A robot's head turns 60° to each side on a vertical shaft, and its wires run up through the middle. Design the shaft.

Heights from the lower face of the lower bearing:
- Two 6804 bearings, 20 mm bore, at 0 to 7 and 17 to 24 mm. The shaft is pressed in from above and must not drop through.
- A drive gear below, from −19.0 to −0.2 mm, with a D bore of 20.05 mm and a flat 8.83 mm from the axis, facing 0°. The gear must not slide down.
- The head's yoke rests at 83 mm, with M3 screws on a 29 mm circle at 65°, 115°, 245° and 295°. Its grommet stands 1 mm proud beneath, 15.4 mm across.
- The head shell's neck slot is 25 mm wide.
- Leads: one of 2.5 mm, one of 2 mm, three of 1.2 mm, with slack to twist.
- Loads: 1.4 N m peak from the gear; a 25 N push on the head at 111 mm.
- 2,000 a year, indoors.

Wires set the bore: 12 mm leaves the five leads room to twist over the shaft's length. Around it, the push gives 25 N × 87 mm / 684 mm³ = 3.2 MPa at the upper bearing's shoulder. Strength is no issue, so I turn the shaft from 6061-T6 aluminium, which is light and quick to cut.

Both bearings sit on a 20 k6 journal. Above them the shaft steps up to 23 mm. That shoulder rests on the upper inner ring, carries the head's weight and still leaves 1 mm each side in the neck slot. At the top, a flange of 37 × 5 mm takes the yoke's four M3 threads, and a recess 16.5 mm wide and 1.5 mm deep clears the grommet.

Below, a flat 8.8 mm from the axis drives the gear, and a groove for a standard 20 mm circlip holds it up. The shaft is 106 mm long, so it is turned against the tailstock and drilled from both ends.

The leads rub on both mouths of the bore whenever the head turns, and a sharp corner would cut into their insulation. The grommet can't shield them: its bore is 12.2 mm, so a sharp upper corner would stand 0.1 mm inside it. Both mouths are therefore rounded to a 1 mm radius. They open to 14 mm, which fits within the 16.5 mm recess.

CAD program (OpenSCAD, mm):

```openscad
// Spindle. Z = 0 is its lower end, 23.04 mm below the lower bearing's lower face; 0° is +X.

$fn = 96;
eps = 0.01;

PLATE = 3.04;
LEAD_IN = 0.5;
MOUTH_R = 1;
HEAD_Z = 853;
NECK_Z = 739;
NECK_TOP = NECK_Z + PLATE;
NECK_BEARING = [20, 32, 7, 23.8];  // 6804
NECK_SPACER = 10;
HORN_FACE = 11;
GEAR_WIDTH = 8;
GEAR_TOP = NECK_TOP - HORN_FACE;
SPINDLE_Z = 719;
SPINDLE_BORE = 12;
SPINDLE_FLAT = 8.8;
SPINDLE_NECK = 23;
SPINDLE_FLANGE = [37, 5];
SPINDLE_RECESS = [16.5, 1.5];
CIRCLIP = [19, 1.2, 2.6];  // DIN 471 for a 20 shaft: groove, thickness, width
YOKE_Z = -28;
YOKE_SCREW_R = 14.5;
YOKE_SCREWS = [65, 115, 245, 295];

groove = GEAR_TOP - GEAR_WIDTH - SPINDLE_Z;
flat_end = NECK_TOP + 0.1 - SPINDLE_Z;
shoulder = NECK_TOP + 2 * NECK_BEARING[2] + NECK_SPACER - SPINDLE_Z;
top = HEAD_Z + YOKE_Z - SPINDLE_Z;

r = NECK_BEARING[0] / 2;  // journal 20 k6
bore = SPINDLE_BORE / 2;
neck = SPINDLE_NECK / 2;
rim = SPINDLE_FLANGE[0] / 2;
under = top - SPINDLE_FLANGE[1];
recess = SPINDLE_RECESS[0] / 2;  // for the grommet's lip
recess_floor = top - SPINDLE_RECESS[1];

// Points of a quarter circle about centre, counterclockwise from the angle start.
function quarter(centre, radius, start, steps = 24) =
    [for (i = [0:steps]) let (a = start + 90 * i / steps) centre + radius * [cos(a), sin(a)]];

module turned_body() {
    rotate_extrude()
        polygon(concat(
            quarter([bore + MOUTH_R, MOUTH_R], MOUTH_R, 180),  // the leads rub on both mouths of the bore
            [
                [r - LEAD_IN, 0], [r, LEAD_IN],
                [r, groove - CIRCLIP[1] - 0.1], [CIRCLIP[0] / 2, groove - CIRCLIP[1] - 0.1],
                [CIRCLIP[0] / 2, groove], [r, groove],
                [r, shoulder], [neck, shoulder],
                [neck, under], [rim, under],
                [rim, top], [recess, top],
                [recess, recess_floor]
            ],
            quarter([bore + MOUTH_R, recess_floor - MOUTH_R], MOUTH_R, 90)
        ));
}

module spindle() {
    difference() {
        turned_body();

        translate([SPINDLE_FLAT, -r, -eps])
            cube([4, 2 * r, flat_end + eps]);

        for (a = YOKE_SCREWS)
            rotate([0, 0, a])
                translate([YOKE_SCREW_R, 0, under - eps])
                    cylinder(d = 3, h = SPINDLE_FLANGE[1] + 2 * eps);
    }
}

spindle();
```
